Two supports carry a 2200 kg dry transformer above the floor of an outdoor substation kiosk. Design one of them.

- Load: half the transformer, 10.8 kN, through a rubber mat 590 × 130 × 10 mm under a steel skid 590 × 160 × 12 mm.
- The mat's underside is 133 mm above the floor.
- Skid and mat have two 17.5 mm holes on their long centreline, 265 mm either side of the middle, for M16 bolts. Their nuts go on from below, after the transformer has been lowered in.
- The floor is 5 mm steel plate. Two box bearers, 75 mm wide, run beneath it at right angles to the skid, 170 mm either side of the middle.
- Free floor: 120 mm either side of the centreline, and 400 mm each way along it.
- 120 pieces a year.

The load has to get from a flat rubber mat to two bearers under a thin floor. An inverted U does it in one piece, cut from 6 mm S235 plate and folded twice, with no tooling to pay for at 120 a year.

The back is 590 × 160 mm, so it supports the whole mat. The two legs run the full length and cross both bearers, which keeps the load off the unsupported floor plate. They are welded to the floor, and the overall height is 133 mm.

The back bends between the legs, whose centres are 154 mm apart. With the load spread evenly over the mat, the moment is 5.4 kN × 44.5 mm = 240 N m. Across the two bolt holes 555 mm of plate remains, or 3.33 cm³, which gives 72 MPa.

The ends stay open. Each 17.5 mm hole is 30 mm from an end, so a hand and a spanner reach the nut.

CAD program (build123d, mm):

```python
"""Stool."""

from functools import cache
from build123d import *

CLEAR = {4: 4.5, 5: 5.5, 6: 6.6, 8: 9, 10: 11, 12: 13.5, 16: 17.5}  # ISO 273 clearance holes
BASE_Z = 115
CHANNEL_H = 75
BASE_TOP = BASE_Z + CHANNEL_H
FLOOR_T = 5
FLOOR_Z = BASE_TOP + FLOOR_T
SKID, SKID_Z, SKID_BOLT_DX, MOUNT_T, STOOL_T = (590, 160, 12), 338, 265, 10, 6
CUT = Mode.SUBTRACT
ORIGIN = ((0, 0),)
X, Y, Z = Vector(1, 0, 0), Vector(0, 1, 0), Vector(0, 0, 1)


def both(half):
    return (-half, half)


def prism(axis, span, sketch, mode=Mode.ADD, centres=ORIGIN):
    plane, way = {"X": (Plane.YZ, X), "Y": (Plane.XZ, Y), "Z": (Plane.XY, Z)}[axis]
    start = Pos(way * min(span)) * plane.location
    faces = [face.moved(start * Pos(*at)) for face in sketch.faces() for at in centres]
    extrude(faces, max(span) - min(span), dir=way, mode=mode)


def boss(axis, span, d, centres=ORIGIN, mode=Mode.ADD):
    with BuildSketch() as sketch:
        Circle(d / 2)
    prism(axis, span, sketch.sketch, mode, centres)


def holes(axis, span, d, centres=ORIGIN):
    boss(axis, span, d, centres, CUT)


def outline(points):
    """A closed sketch through points; a third number rounds that corner."""
    with BuildSketch() as sketch:
        with BuildLine():
            Polyline([p[:2] for p in points], close=True)
        make_face()
        for x, y, r in (p for p in points if len(p) == 3):
            fillet(sketch.vertices().sort_by_distance((x, y, 0))[0], r)
    return sketch.sketch


def folded(points, t, r=None):
    """The section of a strip bent along points, with its metal on the right and inside radius r (t if left out)."""
    r = r or t
    spots = [Vector(*p) for p in points]
    ways = [(b - a).normalized() for a, b in zip(spots, spots[1:])]
    near, far = [], []
    for spot, before, after in zip(spots, [ways[0], *ways], [*ways, ways[-1]]):
        other = spot + (before + after).cross(Z) * (t / (1 + before.dot(after)))
        turn = before.cross(after).Z
        radii = ((), ()) if abs(turn) < 1e-9 else ((r,), (r + t,)) if turn > 0 else ((r + t,), (r,))
        near.append((spot.X, spot.Y, *radii[0]))
        far.append((other.X, other.Y, *radii[1]))
    return outline(near + far[::-1])


def trough(wide, deep, t, r=None):
    """A folded U, its back on the first axis."""
    return folded([(wide / 2, deep), (wide / 2, 0), (-wide / 2, 0), (-wide / 2, deep)], t, r)


@cache
def make_stool():
    """A U-beam under each skid, drawn on its back."""
    with BuildPart() as part:
        prism("X", both(SKID[0] / 2), trough(SKID[1], SKID_Z - MOUNT_T - FLOOR_Z, STOOL_T, 8))
        holes("Z", (0, STOOL_T), CLEAR[16], [(x, 0) for x in both(SKID_BOLT_DX)])
    return part.part


result = make_stool()
```
